Ninety of these sheets make the 45 mm iron core of a small motor's armature, which is 4.5 million a year, so scrap and handling count.

The core is pressed on a shaft that is knurled to 10.06 mm, and turns at 3,645 rpm between two magnets, each 120 degrees wide, with their faces 21.05 mm from the axis. Each pole sends 0.72 mWb through it; keep the teeth below about 1.5 T. Leave at least 0.5 mm of air to the magnets, since glue lines and run-out eat into it.

There are twelve coils in twelve slots, with 40 wires of 0.56 mm in each slot, an insulating liner of 0.2 mm and a closing strip of 0.5 mm. A wire flyer lays them in from outside. An end piece at each face has two 1.45 mm pegs, 7.3 mm from the axis on opposite sides, each in line with a slot. The core should arrive at the press as one piece.

The field alternates at 61 Hz in this iron, so it is insulated electrical sheet, 0.5 mm thick, from a progressive die. The outside is 41 mm, which leaves 0.55 mm of air.

About four teeth stand under a magnet. At 2.8 mm wide and 45 mm long they carry 0.72 mWb / (4 x 126 mm²) = 1.43 T. Their sides are parallel, so no part of a tooth is fuller than the rest. Between them each slot has some 42 mm². Forty wires, with enamel, take about 12 of that, which leaves room for the liner and for loose flyer winding. The mouth is 2.2 mm, wide enough for the wire and narrow enough to hold the closing strip.

Four dimples, 2 mm across and 0.25 mm deep, each sit in the pit of the next sheet, so the core leaves the die locked together. They lie in line with teeth. With all ninety sheets alike, each core would also lock to the next one in the die, and its last pegs would stand 0.25 mm proud. So in one sheet of every ninety, the one at the end where the pegs would stand out, the die pierces the four dimples right through as 2 mm holes, which still take the pegs of the sheet before it. The model draws the other 89, and this end sheet when END_SHEET is set to True. The two 1.6 mm peg holes keep 1.5 mm of steel to the bore and to the slot.

The model, in FreeCAD:

```python
"""Lamination. Each dimple's peg sits in the pit of the next lamination, so that the stack is one part."""

import FreeCAD as App
import Part
from FreeCAD import Vector
from math import asin, cos, degrees, radians, sin

ROD_D = 10
SLOTS, ROTOR_D, TOOTH, SLOT_ROOT_R, SLOT_TOP_R, SLOT_MOUTH = 12, 41, 2.8, 9.6, 18.9, 2.2
LAMINATION_T = 0.5
DIMPLES, DIMPLE_R, DIMPLE_D, DIMPLE = 4, 8, 2, 0.25  # half-sheared interlocks
END_SHEET = False  # True for the one in ninety whose dimples are pierced through, so that its core parts from the next
LOCATOR_R = 7.3
LOCATOR_HOLE = 1.6


def polar(r, angle):
    return Vector(r * cos(radians(angle)), r * sin(radians(angle)), 0)


def slot_outline():
    """An armature slot on +x between two parallel teeth, without its mouth."""
    half = 180 / SLOTS
    r = 1  # corner radius
    normal = polar(1, half + 90)
    # angles of the corner centres at the root and at the top
    root = half - degrees(asin((TOOTH / 2 + r) / (SLOT_ROOT_R + r)))
    top = half - degrees(asin((TOOTH / 2 + r) / (SLOT_TOP_R - r)))
    root_centre = polar(SLOT_ROOT_R + r, root)
    top_centre = polar(SLOT_TOP_R - r, top)
    p = [
        polar(SLOT_ROOT_R, root),
        root_centre + (normal - polar(1, root)).normalize() * r,
        root_centre + normal * r,
        top_centre + normal * r,
        top_centre + (normal + polar(1, top)).normalize() * r,
        polar(SLOT_TOP_R, top),
    ]
    q = [Vector(v.x, -v.y, 0) for v in p]
    curves = [
        Part.Arc(p[0], p[1], p[2]),
        Part.LineSegment(p[2], p[3]),
        Part.Arc(p[3], p[4], p[5]),
        Part.Arc(p[5], Vector(SLOT_TOP_R, 0, 0), q[5]),
        Part.Arc(q[5], q[4], q[3]),
        Part.LineSegment(q[3], q[2]),
        Part.Arc(q[2], q[1], q[0]),
        Part.Arc(q[0], Vector(SLOT_ROOT_R, 0, 0), p[0]),
    ]
    return Part.Face(Part.Wire([c.toShape() for c in curves]))


def open_slot(t):
    slot = slot_outline().extrude(Vector(0, 0, t))
    mouth = Part.makeBox(4, SLOT_MOUTH, t, Vector(ROTOR_D / 2 - 3, -SLOT_MOUTH / 2, 0))
    return slot.fuse(mouth).removeSplitter()


def armature_star(d, bore, t):
    slot = open_slot(t)
    star = Part.makeCylinder(d / 2, t).cut(Part.makeCylinder(bore / 2, t))
    for k in range(SLOTS):
        star = star.cut(slot.rotated(Vector(0, 0, 0), Vector(0, 0, 1), 360 * k / SLOTS))
    return star


def dimple_places():
    return [polar(DIMPLE_R, 45 + 360 * k / DIMPLES) for k in range(DIMPLES)]


def locator_places():
    return [Vector(-LOCATOR_R, 0, 0), Vector(LOCATOR_R, 0, 0)]


lamination = armature_star(ROTOR_D, ROD_D, LAMINATION_T)
for place in locator_places():
    lamination = lamination.cut(Part.makeCylinder(LOCATOR_HOLE / 2, LAMINATION_T, place))
for place in dimple_places():
    if not END_SHEET:
        peg = Part.makeCylinder(DIMPLE_D / 2, DIMPLE, place + Vector(0, 0, LAMINATION_T))
        lamination = lamination.fuse(peg)
    pit = Part.makeCylinder(DIMPLE_D / 2, LAMINATION_T if END_SHEET else DIMPLE, place)
    lamination = lamination.cut(pit)

result = lamination.removeSplitter()
Part.show(result)
```
